Behind the left flank of a vacuum oven's control housing sit mains terminals, a relay and valves, which a technician reaches through an opening that must otherwise be closed to fingers yet let warm air out without a fan. The flank is 540 mm deep and 410 mm high; from its lower front corner the opening runs from 45 to 521 mm back and from 18 to 392 mm up, and M4 threads lie 35, 272 and 509 mm back at heights of 9 and 401 mm, and 13 and 531 mm back at heights of 35, 205 and 375 mm. The part carries only its own weight and an occasional push by hand, is wiped with isopropanol, and is needed 400 times a year.

A flat plate is enough here, because the flank is flat and twelve threads hold the plate all round. It is laser cut from 1.2 mm 304 stainless, which takes wiping with isopropanol, and needs no bends.

At 534 × 405 mm it stays inside the flank's outline and overlaps the opening by at least 15 mm on every side. The screw holes are 5 mm, so each M4 screw has 0.5 mm of play all round and the twelve needn't line up exactly.

Air passes through 64 level slots, each 55 × 3 mm, in four columns of sixteen. Together they open 64 × 163 mm² ≈ 104 cm². They spread over 310 mm of height, so cool air can enter low and warm air leave high. A slot 3 mm high keeps fingers off the terminals. The 17.5 mm of sheet left between rows keeps the plate in one stiff piece.

The model, in build123d:

```python
"""Side cover. The origin is the middle of its inner face, 272 mm back and 205 mm up from the flank's lower front corner; X runs forward, Y up and Z outward."""

from build123d import *

CUT = Mode.SUBTRACT
T = 1.2
CLEAR = 5
SIDE = (534, 405)
SLOT, SLOT_GRID = (55, 3), (120, 20.5, 4, 16)
SIDE_SCREWS = [(u, v) for u in (-237, 0, 237) for v in (-196, 196)] + [(u, v) for u in (-259, 259) for v in (-170, 0, 170)]

with BuildPart() as cover:
    with BuildSketch():
        RectangleRounded(*SIDE, 2)
        with GridLocations(*SLOT_GRID):
            SlotOverall(*SLOT, mode=CUT)
        with Locations(*SIDE_SCREWS):
            Circle(CLEAR / 2, mode=CUT)
    extrude(amount=T)

result = cover.part
```
